A rope-hung painting robot measures its distance from the wall with an ultrasonic sensor at each end of its frame. This part holds one sensor.

- Sensor: M18 × 1 barrel, 64 mm long, 55 g, held by two nuts 23 mm across flats, one on each side of the part.
- Its axis is level, points at the wall, and lies 35 mm from the side face of a corner post.
- The post is a 40 mm square S235 tube, 3 mm wall. The frame is powder-coated as one piece after welding.
- The sensor must survive a 100 N push by hand along its axis.
- Outdoors, with rain and paint mist.
- 60 a year.

The load is small, so the part can be one flat piece that joins the frame before coating. I cut it by laser from 4 mm S235, the post's own steel, and weld its straight edge to the post.

It is 40 mm wide and runs 20 mm past the sensor's axis. The nut measures 26.6 mm across its corners, which leaves about 6.7 mm of plate round it. The two outer corners have a 10 mm radius, since people work beside them.

The hole is 19 mm for an 18 mm barrel, so the coating inside it does not stop the sensor going in.

A 100 N push at 35 mm gives 3.5 N·m at the weld. The section modulus is 40 × 4² / 6 = 107 mm³, so the stress is 33 MPa. No rib or bend is needed.

The part in build123d (millimetres):

```python
"""Range tab. Origin on the sensor's axis; the edge at +x is welded to the corner post."""

from build123d import *

FRAME_L = 1900
POST = 40
INNER_X = FRAME_L / 2 - POST
RANGE_X = 875
RANGE_D = 18
RANGE_TAB_T = 4
CUT = Mode.SUBTRACT

with BuildPart() as tab:
    with BuildSketch() as outline:
        with Locations((INNER_X - RANGE_X, 0)):
            Rectangle(INNER_X - RANGE_X + 20, 40, align=(Align.MAX, Align.CENTER))
        fillet(outline.vertices().group_by(Axis.X)[0], 10)
        Circle(RANGE_D / 2 + 0.5, mode=CUT)
    extrude(amount=RANGE_TAB_T)

result = tab.part
```
